- Top half of a folding toy quadcopter's body; 200,000 a year, used at up to 35 °C.
- Datum: body centre on the ground; x sideways, y aft, z up; mm.
- Lower shell joins at z 12.5. Its battery roof, 23.2 wide, leaves the rear at z 14.1.
- Four arms pivot at x ±18, y ±16. Knuckles: z 12.6 to 19.7, bore 3.15 narrowing to 3.03 below. Beams, 4.3 wide, open 44° from x and fold 100° inward across the ends.
- Screws 1.4 × 4 enter the pivots from below, through the 0.9 floors of the lower shell's sockets, which are 2.96 wide and end at z 11.8.
- A finger pushes 10 N, 15.5 from a pivot. Each knuckle's stop shoulder: radius 4.2, z 15.7 to 18.3, 255° round from the beam in the folding sense.
- Flight board: top at z 20, screws at x ±11.2, y 0.
- Buttons: 4.7 round at y −4.4; 6.4 at y 10.4, with a flat 2.4 behind its axis. Flanges stop at z 23.9.
- Camera: 10.1 × 6.4, 6 mm barrel facing forward at z 17.5.
- Battery connector hangs at x ±6.1, y −11.8, z 14.1, from 1.06 holes.

The shell has to locate nearly everything, so I mould it in ABS with the mounts built in. The wall is nominally 0.9 mm under a gently crowned top.

Each pivot is a tapered post, 3 mm at its root and 8 mm long. It passes through the knuckle and reaches 0.7 mm below the joint, so the lower shell can support its tip. A pilot hole takes the screw. A 4.6 mm shoulder above leaves the knuckle 0.1 mm.

The end walls are cut away where the arms swing. The remaining end of the side wall stops the open arm, and a rib inside the lobe meets the knuckle's shoulder and shares the 155 N mm. A block that hangs beside each folded arm helps to stop it. Each block runs up into the roof, to z 22.5. A top at z 21.3 would end up to 0.9 mm short of the roof at the block's inner corner, which would overhang by about 0.5 mm and lock the mould's core.

Two bosses carry the flight board, and two ribs with 1 mm pegs carry the battery connector. The camera sits in a nose pocket behind a 6.2 mm lens hole. A mould slide forms the nose's face, since that hole lies across the draw.

The part in CadQuery (millimetres):

```python
"""Upper shell."""

import math
import cadquery as cq

WALL = 0.9
DRAFT, FINE_DRAFT = 1, 0.5
CORNERS = {"rear left": (1, 1), "front right": (-1, -1), "front left": (1, -1), "rear right": (-1, 1)}
PIVOT_X, PIVOT_Y = 18, 16
ARM_ANGLE = 44
FOLD = 100  # inward, across the nose or the tail
WAIST_X, WAIST_R, LOBE_R = 16.9, 6, 5.3
END_Y, END_X = 14.5, 8.8  # front and rear wall, and where their flat ends
SPLIT_Z = 12.5
CROWN_Z, CROWN_R = 25, 95
BEVEL_DROP, BEVEL_IN, BEVEL_OVER = 2, 2, 0.8
SLOT_X = 11  # the arm slots open the end walls from here outward
PANEL_W, PANEL_L, PANEL_H, PANEL_GAP_R = 25.6, 22.4, 0.65, 6.4
PANEL_TIP_R, PANEL_REAR_R = 3, 1.8
CAP_L, CAP_W, CAP_R, CAP_H, CAP_OUT = 7.5, 4.5, 2, 0.8, 1.3
CAP_BROW, CAP_SLOPE = 3.6, 38  # from so far out, a cap rolls down toward its arm
TONGUE_R, TONGUE_H, TONGUE_FLARE_Y = 4.4, 0.6, (-8.8, -12.9)
NOSE_W, NOSE_Y, NOSE_BROW_Z, NOSE_CHIN_R = 15.4, -16.4, 22.1, 2.5
NOSE_ROOM_W = 10.4
LENS_Z, LENS_D, BEZEL_D, BEZEL_H = 17.5, 6.2, 8.2, 0.6
PAD_R, PAD_H, PAD_END_Y = 5.6, 0.8, 14.1
BOX_W = 23.8
BOX_Z = 2.8
KEY_Y = -4.4
KEY_D = 4.7
POWER_Y, POWER_D, POWER_FLAT = 10.4, 6.4, 2.4
KEY_GAP = 0.2
KEY_SEAT_Z = 23.9
KEY_FLANGE = 0.8
ARM_W = 4.3
ARM_TOP = 19.7
END_PLAY = 0.1
POST_D = 3
SHOULDER_D = 4.6
POST_Z = 11.8
FENCE_END = 255
STOP_ALONG, STOP_L, STOP_WINDOW = (3, 4.2), 3, (15.5, 18.2)  # the folded arm's stops, one on each shell
STOP_ROOT_Z = 22.5  # within the roof, so that no pocket over a hanging stop locks the mould's core
OPEN_STOP = (3.55, 0), (3.55, 12), (5, 9), (5, 0)  # the rib that stops the open arm: each corner's radius, and its angle behind the knuckle's stop shoulder
OPEN_STOP_Z = 15.7
SCREW_L = 4
PILOT_D = 1.1
TIP_ROOM = 0.6
PACK_H = 9
PACK_PLAY = 0.15
FLOOR_T = 1
PACK_Z = BOX_Z + FLOOR_T + PACK_PLAY + PACK_H / 2
ROOF_Z = PACK_Z + PACK_H / 2 + PACK_PLAY + FLOOR_T
CONNECTOR_HEAD = (14.4, 3.3, 1.1)
PEG_D, PEG_X, PEG_Y = 1, 6.1, -11.8
BOARD_T = 0.8
BOARD_Z = 19.2
BOARD_TOP = BOARD_Z + BOARD_T
BOARD_SCREW_X, BOSS_D = 11.2, 3
UP = (True, True, False)


def tan(degrees):
    return math.tan(math.radians(degrees))


def polar(r, degrees):
    return r * math.cos(math.radians(degrees)), r * math.sin(math.radians(degrees))


def heading(sx, sy, angle):
    """An angle of the rear left corner, mirrored into the corner sx, sy."""
    x, y = polar(1, angle)
    return math.degrees(math.atan2(sy * y, sx * x))


def at_corner(sx, sy, r=0, angle=0):
    x, y = polar(r, angle)
    return sx * (PIVOT_X + x), sy * (PIVOT_Y + y)


def arm_place(sx, sy):
    return cq.Location((*at_corner(sx, sy), 0), (0, 0, 1), heading(sx, sy, ARM_ANGLE))


def at_corners(make):
    """What make(sx, sy) builds, in all four corners."""
    return cq.Workplane().newObject([make(*corner).val() for corner in CORNERS.values()])


def post_r(z):
    return POST_D / 2 - (ARM_TOP - z) * tan(FINE_DRAFT)


def crown_z(x, y):
    return CROWN_Z - CROWN_R + math.sqrt(CROWN_R ** 2 - x * x - y * y)


def crown(lift=0):
    """The ball of which the body's top is a part."""
    return cq.Workplane().sphere(CROWN_R + lift).rotate((0, 0, 0), (0, 1, 0), 90).translate((0, 0, CROWN_Z - CROWN_R))


def cone(bottom_r, top_r, height, z):
    return cq.Workplane(obj=cq.Solid.makeCone(bottom_r, top_r, height, cq.Vector(0, 0, z)))


def flared(points, z, height, flare):
    """A prism on that polygon, up or down from z, whose far end is wider by flare all round."""
    root = cq.Wire.makePolygon([cq.Vector(x, y, z) for x, y in points], close=True)
    tip = root.offset2D(flare, "intersection")[0].translate(cq.Vector(0, 0, height))
    return cq.Workplane(obj=cq.Solid.makeLoft([root, tip], True))


def plan_edges(inset=0, crease_angle=180):
    """The waisted outline with its four lobes, edge by edge."""
    reach = WAIST_X + WAIST_R - PIVOT_X
    turn = math.degrees(math.acos(reach / (WAIST_R + LOBE_R)))
    waist = cq.Vector(WAIST_X - inset, PIVOT_Y - reach * tan(turn), 0)
    neck, side, tip, shoulder, crease = (cq.Vector(*at_corner(1, 1, LOBE_R - inset, a), 0) for a in (-turn, 0, 60, 120, crease_angle))
    end = cq.Vector(END_X, END_Y - inset, 0)
    quarter = [cq.Edge.makeTangentArc(waist, cq.Vector(0, 1, 0), neck), cq.Edge.makeThreePointArc(neck, side, tip),
               cq.Edge.makeThreePointArc(tip, shoulder, crease), cq.Edge.makeTangentArc(end, cq.Vector(1, 0, 0), crease)]
    rear = [*quarter, cq.Edge.makeLine(end, cq.Vector(-end.x, end.y, 0)), *(e.mirror("YZ") for e in quarter[::-1]),
            cq.Edge.makeLine(cq.Vector(-waist.x, waist.y, 0), cq.Vector(-waist.x, -waist.y, 0))]
    return rear + [e.rotate(cq.Vector(0, 0, 0), cq.Vector(0, 0, 1), 180) for e in rear]


def rim(edges, height):
    """An outline lifted to height(x, y)."""
    curves, last = [], edges[0].positionAt(0)
    for edge in edges:
        points = [edge.positionAt(k / 10) for k in range(11)]
        points = points if (points[0] - last).Length < 0.001 else points[::-1]
        last = points[-1]
        curves.append(cq.Edge.makeSpline([cq.Vector(p.x, p.y, height(p.x, p.y)) for p in points], parameters=list(range(11))))
    return cq.Wire.assembleEdges(curves)


def hull(depth=0):
    """Side wall, bevel and crown of the upper shell, or the surface that lies so deep under them."""
    lean, sink, crease = (CROWN_Z - BEVEL_DROP - SPLIT_Z) * tan(DRAFT), 0.3 * depth, 180 + 10 * depth
    rims = [rim(plan_edges(depth, crease), lambda x, y: SPLIT_Z - depth / 10),
            rim(plan_edges(depth + lean, crease), lambda x, y: crown_z(x, y) - BEVEL_DROP - sink),
            rim(plan_edges(depth + BEVEL_IN, crease), lambda x, y: crown_z(x, y) + BEVEL_OVER - sink),
            rim(plan_edges(depth + BEVEL_IN, crease), lambda x, y: CROWN_Z + 3)]
    return cq.Workplane(obj=cq.Solid.makeLoft(rims, True)).intersect(crown(-depth))


INSIDE = hull(0.1)  # ribs and stops end here, within the wall


def raised(outline, lift, edge=0):
    """A pad of that outline whose top follows the crown."""
    pad = (
        cq.Workplane(origin=(0, 0, ARM_TOP))
        .placeSketch(outline)
        .extrude(CROWN_Z + 3 - ARM_TOP)
        .intersect(crown(lift))
    )
    if edge:
        pad = pad.faces("%SPHERE").edges().fillet(edge)
    return pad


def panel_outline(inset=0):
    gap_r = PANEL_GAP_R + inset
    return (
        cq.Sketch()
        .rect(PANEL_W - 2 * inset, PANEL_L - 2 * inset)
        .push([(0, KEY_Y - PANEL_L / 2)])
        .slot(PANEL_L, 2 * gap_r, angle=90, mode="s")
        .push([(0, POWER_Y)])
        .circle(gap_r, mode="s")
        .clean()
        .reset()
        .vertices("<Y")
        .fillet(PANEL_TIP_R - inset)
        .reset()
        .vertices(">Y")
        .fillet(PANEL_REAR_R - inset)
        .reset()
    )


def tail_outline():
    tail = (
        cq.Workplane()
        .moveTo(-PAD_R, POWER_Y)
        .threePointArc((0, POWER_Y - PAD_R), (PAD_R, POWER_Y))
        .lineTo(PAD_R, PAD_END_Y)
        .lineTo(-PAD_R, PAD_END_Y)
        .close()
    )
    return cq.Sketch().face(tail.val()).vertices(">Y").fillet(1.2).reset()


def cap(sx, sy):
    """The oval over a pivot."""
    place = arm_place(sx, sy)
    oval = (
        cq.Sketch()
        .push([place * cq.Location((CAP_OUT, 0, 0))])
        .rect(CAP_L, CAP_W)
        .reset()
        .vertices()
        .fillet(CAP_R)
        .reset()
    )
    brow = cq.Location((CAP_BROW, 0, crown_z(*at_corner(sx, sy, CAP_BROW, ARM_ANGLE)) + CAP_H), (0, 1, 0), CAP_SLOPE)
    return raised(oval, CAP_H, 0.35).cut(cq.Workplane(cq.Plane(place * brow)).box(30, 30, 15, centered=UP))


def power_outline(grow=0, flat=0):
    return (
        cq.Sketch()
        .push([(0, POWER_Y)])
        .circle(POWER_D / 2 + grow)
        .push([(0, POWER_Y + POWER_FLAT + flat + POWER_D)])
        .rect(4 * POWER_D, 2 * POWER_D, mode="s")
        .reset()
    )


def brow_plane(depth=0):
    return cq.Workplane(cq.Plane((0, NOSE_Y, NOSE_BROW_Z), (1, 0, 0), (0, -1, 1))).workplane(offset=-depth)


def nose():
    """The camera's nose with its bezel, and the tongue that runs back from it round the front button."""
    outline = (
        cq.Workplane()
        .moveTo(-NOSE_W / 2, NOSE_Y)
        .lineTo(NOSE_W / 2, NOSE_Y)
        .lineTo(NOSE_W / 2, TONGUE_FLARE_Y[1])
        .lineTo(TONGUE_R, TONGUE_FLARE_Y[0])
        .lineTo(TONGUE_R, KEY_Y)
        .threePointArc((0, KEY_Y + TONGUE_R), (-TONGUE_R, KEY_Y))
        .lineTo(-TONGUE_R, TONGUE_FLARE_Y[0])
        .lineTo(-NOSE_W / 2, TONGUE_FLARE_Y[1])
        .close()
    )
    plan = cq.Sketch().face(outline.val()).vertices("not(<Y or >Y)").fillet(2).reset()
    part = (
        cq.Workplane(origin=(0, 0, SPLIT_Z))
        .placeSketch(plan)
        .extrude(CROWN_Z + 2 - SPLIT_Z, taper=DRAFT)
        .intersect(crown(TONGUE_H))
        .cut(brow_plane().box(60, 60, 30, centered=UP))
    )

    def front_or_top(e):
        c = e.Center()
        return (c.y < NOSE_Y + 0.5 and c.z > SPLIT_Z + 1) or c.z > NOSE_BROW_Z + 0.3

    part = part.edges().filter(front_or_top).fillet(0.55)
    chin = (  # rounded chin
        cq.Workplane(origin=(0, 0, SPLIT_Z))
        .box(NOSE_W, 40, 20, centered=UP)
        .edges("|Y and <Z")
        .fillet(NOSE_CHIN_R)
    )
    bezel = (
        cq.Workplane(obj=cq.Solid.makeCone(BEZEL_D / 2, BEZEL_D / 2 - 0.2, BEZEL_H + 0.3,
                                           cq.Vector(0, NOSE_Y + 0.4, LENS_Z), cq.Vector(0, -1, 0)))
        .faces("<Y")
        .edges()
        .fillet(0.3)
    )
    lens = cq.Workplane("XZ", origin=(0, NOSE_Y, LENS_Z)).circle(LENS_D / 2).extrude(1.5, both=True)
    return part.intersect(chin).union(bezel).cut(lens)


def nose_room():
    """The camera's pocket"""
    return (
        cq.Workplane(origin=(0, NOSE_Y + WALL + 2.5, SPLIT_Z - 0.1))
        .rect(NOSE_ROOM_W, 5)
        .extrude(crown_z(0, END_Y) - WALL - SPLIT_Z, taper=0.6)
        .cut(brow_plane(WALL).box(60, 60, 30, centered=UP))
    )


def arm_slot(sx, sy):
    """The room in which an arm swings; the wall that ends it is the arm's stop when open."""
    edge_x, edge_y = at_corner(sx, sy, ARM_W / 2, ARM_ANGLE - 90)
    along_x, along_y = polar(2 * LOBE_R, heading(sx, sy, ARM_ANGLE))
    far_x, far_y = edge_x + along_x, edge_y + along_y
    points = [(edge_x, edge_y), (far_x, far_y), (sx * SLOT_X, far_y + sy * 2), (sx * SLOT_X, sy * (END_Y - 2)), at_corner(sx, sy, 2, 230)]
    return (
        cq.Workplane(origin=(0, 0, SPLIT_Z - 0.1))
        .polyline(points[::sx * sy])
        .close()
        .extrude(ARM_TOP + END_PLAY + 0.1 - SPLIT_Z, taper=FINE_DRAFT)
    )


def fold_stop(sx, sy):
    """A block on which the side of a folded arm lands"""
    near, far = STOP_ALONG
    corners = [(near, ARM_W / 2), (far, ARM_W / 2), (far, ARM_W / 2 + STOP_L), (near, ARM_W / 2 + STOP_L)]
    points = [at_corner(sx, sy, math.hypot(u, v), ARM_ANGLE + FOLD + math.degrees(math.atan2(v, u))) for u, v in corners]
    drop = STOP_ROOT_Z - STOP_WINDOW[1]
    return flared(points[::sx * sy], STOP_ROOT_Z, -drop, -drop * tan(0.6)).intersect(INSIDE)


def open_stop(sx, sy):
    """A rib inside the lobe, on which the open arm's stop shoulder lands; it shares the load with the end of the side wall"""
    points = [at_corner(sx, sy, r, ARM_ANGLE + FENCE_END - behind) for r, behind in OPEN_STOP]
    height = CROWN_Z - OPEN_STOP_Z
    return flared(points[::sx * sy], OPEN_STOP_Z, height, height * tan(FINE_DRAFT)).intersect(INSIDE)


def roof_notch():
    """Where the battery bay passes the rear wall"""
    return cq.Workplane(origin=(0, END_Y, SPLIT_Z - 0.1)).box(BOX_W - 0.4, 5, ROOF_Z + 0.2 - SPLIT_Z, centered=UP)


def button_holes():
    keys = power_outline(KEY_GAP, KEY_GAP).push([(0, KEY_Y)]).circle(KEY_D / 2 + KEY_GAP).reset()
    # room for the flanges
    flanges = power_outline(KEY_FLANGE + KEY_GAP, KEY_GAP).push([(0, KEY_Y)]).circle(KEY_D / 2 + KEY_FLANGE + KEY_GAP).reset()
    holes = cq.Workplane(origin=(0, 0, KEY_SEAT_Z)).placeSketch(keys).extrude(3)
    return holes.union(cq.Workplane(origin=(0, 0, KEY_SEAT_Z)).placeSketch(flanges).extrude(-3))


def posts():
    """Four pivots and two board bosses, all bored for screws, and the seat of the round button"""
    shoulder_z = ARM_TOP + END_PLAY
    pivot = (
        cone(post_r(POST_Z), post_r(shoulder_z), shoulder_z - POST_Z, POST_Z)
        .union(cq.Workplane(origin=(0, 0, shoulder_z)).circle(SHOULDER_D / 2).extrude(1.7))
        .cut(cone(PILOT_D / 2 + 0.025, PILOT_D / 2 - 0.025, SCREW_L - WALL + TIP_ROOM, POST_Z))
        .faces("<Z")
        .edges()
        .chamfer(0.25)
    )
    boss = (
        cone(BOSS_D / 2, BOSS_D / 2 + 0.08, crown_z(BOARD_SCREW_X, 0) + 0.1 - BOARD_TOP, BOARD_TOP)
        .cut(cone(PILOT_D / 2 + 0.025, PILOT_D / 2 - 0.025, SCREW_L - BOARD_T + TIP_ROOM, BOARD_TOP))
    )
    seat = cq.Workplane(origin=(0, KEY_Y, KEY_SEAT_Z)).circle(KEY_D / 2 + KEY_FLANGE + 2 * KEY_GAP).extrude(0.6)
    return (
        at_corners(lambda sx, sy: pivot.translate((*at_corner(sx, sy), 0)))
        .add(boss.translate((BOARD_SCREW_X, 0, 0)))
        .add(boss.translate((-BOARD_SCREW_X, 0, 0)))
        .add(seat)
    )


def connector_ribs():
    """Two ribs beside the camera, whose pegs carry the battery connector"""
    width, length, height = PEG_D + 0.1, END_Y + PEG_Y, CROWN_Z - ROOF_Z
    flare = height * tan(FINE_DRAFT)
    peg = cq.Workplane(origin=(PEG_X, PEG_Y, ROOF_Z)).circle(PEG_D / 2).extrude(-(CONNECTOR_HEAD[2] - 0.1))
    return (
        cq.Workplane(origin=(PEG_X, PEG_Y + PEG_D * 0.8 - length / 2, ROOF_Z))
        .rect(width, length)
        .workplane(offset=height)
        .rect(width + 2 * flare, length + 2 * flare)
        .loft(ruled=True)
        .intersect(INSIDE)
        .union(peg)
        .faces("<Z")
        .edges()
        .chamfer(0.2)
        .mirror("YZ", union=True)
    )


def make_upper_shell():
    pads = (
        nose()
        .add(raised(panel_outline(), PANEL_H, 0.5))
        .add(raised(tail_outline(), PAD_H, 0.75))
        .add(at_corners(cap))
    )
    rooms = (
        raised(panel_outline(WALL), PANEL_H - WALL)
        .add(nose_room())
        .add(roof_notch())
        .add(at_corners(arm_slot))
    )
    return (
        hull()
        .union(pads)
        .cut(hull(WALL))
        .cut(rooms)
        .union(posts().add(connector_ribs()).add(at_corners(fold_stop)))
        .union(at_corners(open_stop))
        .cut(button_holes())
    )


result = make_upper_shell()
```
